When a painter unscrews the retaining ring of a spray gun, the air cap should come off with it, still free to turn, and not drop on the floor. A clip inside the ring does this.

Datum: the back face of the cap's flange. The flange is 36.5 mm across. Behind it the cap narrows to 31 mm. The ring's bore is 37 mm, with a groove 38.2 mm in diameter and 1.1 mm wide, centred 0.8 mm behind the datum. The clip goes in from behind, through the ring's M38x1 thread.

It carries the cap's weight and the pull that frees the cap from dried paint. In use, with the ring tight, it must not touch the flange. It is washed in solvent daily. Quantity: 20,000 a year.

A round snap ring of thin wire would lie mostly in the groove and hardly reach under the flange. I bend the wire to an open octagon instead: the corners hold in the groove and the straight sides catch the cap.

The wire is 1 mm stainless spring steel 301, which resists the washing and needs no plating. The corners, bent to 3 mm radius, reach the groove's 38.2 mm diameter, 0.6 mm beyond the bore. The middle of each side comes in to 33.8 mm across. That is 1.3 mm under the flange's edge and still clear of the 31 mm neck.

The wire's front lies 0.3 mm behind the flange, so the clip is idle while the ring is tight. One side is left open by about 8.6 mm, so the clip can be squeezed through the thread.

The model, in CadQuery:

```python
"""Cap clip. The origin is on the ring's axis, in the middle of the wire: 0.8 mm behind the back face of the cap's flange."""

import math
import cadquery as cq

CLIP_WIRE = 1
CLIP_GROOVE_D = 38.2
CLIP_SIDES = 8
CLIP_R = 3


def clip_path():
    """An open octagon of wire whose rounded corners lie in the ring's groove."""
    half = math.pi / CLIP_SIDES
    centre_r = (CLIP_GROOVE_D - CLIP_WIRE) / 2 - CLIP_R
    reach = centre_r + CLIP_R / math.cos(half)
    end_x, end_y = reach * math.cos(half), 0.6 * reach * math.sin(half)

    path = cq.Workplane("XY").moveTo(end_x, end_y)
    for k in range(CLIP_SIDES):
        corner = (2 * k + 1) * half
        start, middle, end = [
            (
                centre_r * math.cos(corner) + CLIP_R * math.cos(corner + turn),
                centre_r * math.sin(corner) + CLIP_R * math.sin(corner + turn),
            )
            for turn in (-half, 0, half)
        ]
        path = path.lineTo(*start).threePointArc(middle, end)
    return (end_x, end_y, 0), path.lineTo(end_x, -end_y).wire()


origin, path = clip_path()

result = (
    cq.Workplane(cq.Plane(origin=origin, xDir=(1, 0, 0), normal=(0, 1, 0)))
    .circle(CLIP_WIRE / 2)
    .sweep(path)
)
```
